The status lamp of a toy sits on a circuit board 8.9 mm behind the inner face of the housing's wall, and its light has to show at the outside. The wall is 1.6 mm thick with a 2.8 mm round hole straight above the lamp, and 1.5 mm above the board must stay free for the lamp. The guide goes in from the inside, before the board, and a finger must not be able to push it in or a child to pull it out. 30,000 pieces a year.

A clear rod does this with no moving or electrical parts. Polycarbonate is clear and tough enough for a toy's outer face.

The rod is 8.8 mm long. Its outer end is flush with the wall, so there is nothing to pull, and its inner end stops 1.7 mm above the board.

At 2.84 mm it is 0.04 mm tight in the hole and holds by itself while the board is fitted. A flange, 4.4 mm across and 1.2 mm thick, rests on the inside of the wall and stops it from being drawn out; a finger that presses on the small flush end bears on the wall. Against a pen's tip only the tight fit and the lamp hold it. A small chamfer at the tip helps it enter.

The mould parts along the rod and is gated on the flange, so both ends that pass the light stay free of gate marks.

The part in OpenSCAD (millimetres):

```openscad
// Light guide.

$fn = 96;

GRIP = 0.04;
RIB = 1.2;
WALL = 1.6;
GUIDE = 2.8;
GUIDE_FLANGE = 4.4;
GUIDE_LONG = 8.8;

// A solid of revolution about Z from (radius, height) corners.
module turned(points) {
    rotate_extrude() polygon(points);
}

// Z = 0 is the inside of the rear wall.
module light_guide() {
    r = (GUIDE + GRIP) / 2;
    foot = WALL - GUIDE_LONG;
    turned([
        [0, foot], [r, foot], [r, -RIB],
        [GUIDE_FLANGE / 2, -RIB], [GUIDE_FLANGE / 2, 0], [r, 0],
        [r, WALL - 0.2], [r - 0.2, WALL], [0, WALL]
    ]);
}

light_guide();
```
